- Job: a small pane in front of infrared senders and receivers. It must pass their beam, keep room light down, and hide what is behind it.
- It closes a round-ended opening, 24 by 6 mm, in moulded walls about 2 mm thick and curved at about 165 mm radius. The robot's walls bulge outward; the station's is hollow.
- The opening has that size at its mouth and narrows inward by its draft, with no ledge. Only the station has a narrow upright rib, between its two senders, that ends at the middle of the pane's back. At the pane's back it is about 5.9 mm high, and 5.87 mm at the tightest spot in the flank, where the opening runs 9.5° off square to the wall.
- The same pane is wanted in three places: a robot's tail, its right flank and its charging station.
- It carries no load but a wiping cloth and a finger. Dust and damp must stay out.
- The beam passes through the middle of the pane.
- 300,000 a year.

One flat pane can serve all three walls: over 24 mm, a radius of 165 mm departs from flat by only 12² / 330 = 0.44 mm. A curved pane would fit one way round only.

The material is black PC of a grade that passes infrared and stops visible light. It is injection moulded; at this number a many-cavity mould pays.

The outline is 23.7 by 5.7 mm with round ends. At the opening's mouth that leaves 0.15 mm all round, narrow enough for adhesive to close. In the flank the slant widens the gap at the pane's rear end to about 0.5 mm, so the adhesive must be a gap-filling one. The height is set by the pane's back, its widest face, which lies where the openings are narrowest. There the flank leaves (5.87 - 5.7) / 2 = 0.085 mm above and below, and the other two walls about 0.1 mm. Each moulding may vary by 0.05 mm, which at worst takes (0.05 + 0.05) / 2 = 0.05 mm of that, so the pane still drops in. A pane 5.85 mm high would leave only 0.01 mm in the flank, and could jam. In the robot the pane has nothing to land on, and in the station only the rib behind its middle, on which it can tip. So a jig must hold it square and at its depth while the adhesive cures. The thickness of 1.8 mm keeps it stiff under a finger and close to the wall's own. The edges have a slight draft. The gate goes on the back near one end, so its scar stays out of the beam and out of sight.

CAD program (build123d, mm):

```python
"""Porthole."""

import math
from build123d import *

DRAFT = 0.6  # degrees, on moulded walls


def polar(r, degrees, centre=(0, 0)):
    return (centre[0] + r * math.cos(math.radians(degrees)), centre[1] + r * math.sin(math.radians(degrees)))


def bearing_of(a, b):
    return math.degrees(math.atan2(b[1] - a[1], b[0] - a[0]))


def hull(*circles):
    """The outline of a belt round circles (centre, radius), given anticlockwise."""
    following = circles[1:] + circles[:1]
    normals = [bearing_of(a, b) - math.degrees(math.acos((ra - rb) / math.dist(a, b))) for (a, ra), (b, rb) in zip(circles, following)]
    with BuildSketch() as sketch:
        with BuildLine():
            for k, ((a, ra), (b, rb)) in enumerate(zip(circles, following)):
                CenterArc(a, ra, normals[k - 1], (normals[k] - normals[k - 1]) % 360)
                Line(polar(ra, normals[k], a), polar(rb, normals[k], b))
        make_face()
    return sketch.sketch


def oval(a, b, width):
    return hull((a, width / 2), (b, width / 2))


def drafted(outlines, start, end, draft=DRAFT, on=Plane.XY):
    """The outlines, extruded from one height to another and narrowing on the way."""
    solids = []
    for outline in outlines if isinstance(outlines, list) else [outlines]:
        for face in outline.faces():
            with BuildPart() as prism:
                extrude(face if face.normal_at().Z > 0 else -face, abs(end - start), taper=draft)
            solid = prism.solid()
            solids.append(on.offset(start).location * (solid if solid.center().Z * (end - start) > 0 else solid.mirror(Plane.XY)))
    return solids


def rise(outlines, start, end, draft=DRAFT, on=Plane.XY):
    add(drafted(outlines, start, end, draft, on))


PORTHOLE = (24, 6)


def slot(width, height, centre=(0, 0)):
    return oval((centre[0] - (width - height) / 2, centre[1]), (centre[0] + (width - height) / 2, centre[1]), height)


with BuildPart() as part:
    rise(slot(PORTHOLE[0] - 0.3, PORTHOLE[1] - 0.3), 0, 1.8)  # the openings narrow to as little as 5.87 at its back, the widest face

result = part.part
```
